Behind the thin flexing web of a valve diaphragm sits a part that must support the web when 3 bar pushes it up (56 N at most), centre the housing above, and wall in an O-ring of 19 mm bore. Taking the top of the diaphragm's rim as zero, the recess inside the rim is 16.9 mm wide and the web lies at -2.7 mm at its outer edge, rising about 1.5 mm towards the stem when open; the housing starts at +1.5 mm with an 18 mm bore 1.6 mm deep. A 7 mm stem slides through the middle, and its 16.5 mm collar comes down to +3.5 mm. Air must pass as the web moves. It works dry, in fumes, at up to 90 °C; the yearly need is 5,000.

It carries little load and sees only fumes, so PP is enough, moulded with its parting line at the shoulder, away from the face that touches the web.

That face copies the open web: from its low outer edge it rises 1.5 mm to 9.6 mm diameter, and the low edge is rounded at 0.8 mm, so the web finds no sharp corner. The nose is 16.7 mm wide, 0.1 mm clear of the recess all round.

Above the rim the body is 17.8 mm in diameter and 3 mm high. It closes the O-ring's inner side, then enters the housing's bore by 1.5 mm and centres it, with 0.1 mm left above. Its top stays 0.5 mm under the collar. The upper side is hollowed to a 1.5 mm wall. The 7.3 mm bore steadies the stem's lower end, and two 1.2 mm holes let the air through.

The model, in CadQuery:

```python
"""Retainer. Backs the web, walls in the rim's O-ring, guides the stem and centres the bonnet. The origin is on the diaphragm's rim."""

import cadquery as cq

ROOT = 0.5
CHAMBER_D = 18
SEAT_Z = 17
LEDGE_Z = 29
WEB_T = 0.3
SKIRT_D, SKIRT_T = CHAMBER_D - 0.1, 0.5
RIM_H = 1.5
TONGUE_H = 1.5
RIM_Z = LEDGE_Z - SEAT_Z
RIM_TOP, WEB_Z = RIM_Z + RIM_H, RIM_Z - TONGUE_H
DISH_D, DISH_Z = SKIRT_D - 2 * SKIRT_T, WEB_Z + WEB_T
REGISTER_D = 18
RETAINER_PLAY, RETAINER_BORE = 0.2, 7.3
RETAINER_D, RETAINER_H = REGISTER_D - RETAINER_PLAY, 3
RETAINER_WALL, RETAINER_FLOOR = 1.5, 1
BACKING_D, BACKING_RISE, BACKING_R = 9.6, 1.5, 0.8  # its underside has the shape of the open web
BREATHER_D, BREATHER_R = 1.2, 5.6


def turned(*points):
    """A solid of revolution about Z from (diameter, z) points."""
    return (
        cq.Workplane("XZ")
        .polyline([(d / 2, z) for d, z in points])
        .close()
        .revolve(360, (0, 0, 0), (0, 1, 0))
    )


nose, web = DISH_D - RETAINER_PLAY, DISH_Z - RIM_TOP
hollow = RETAINER_D - 2 * RETAINER_WALL
retainer = (
    turned((RETAINER_BORE, web + BACKING_RISE), (BACKING_D, web + BACKING_RISE), (nose - 2 * ROOT, web), (nose, web + ROOT),
           (nose, 0), (RETAINER_D, 0), (RETAINER_D, RETAINER_H), (hollow, RETAINER_H), (hollow, RETAINER_FLOOR),
           (RETAINER_BORE, RETAINER_FLOOR))
    .edges("<Z")
    .fillet(BACKING_R)
    .faces(">Z")
    .workplane(origin=(0, 0, 0))
    .polarArray(BREATHER_R, 0, 360, 2)
    .hole(BREATHER_D)
)

result = retainer
```
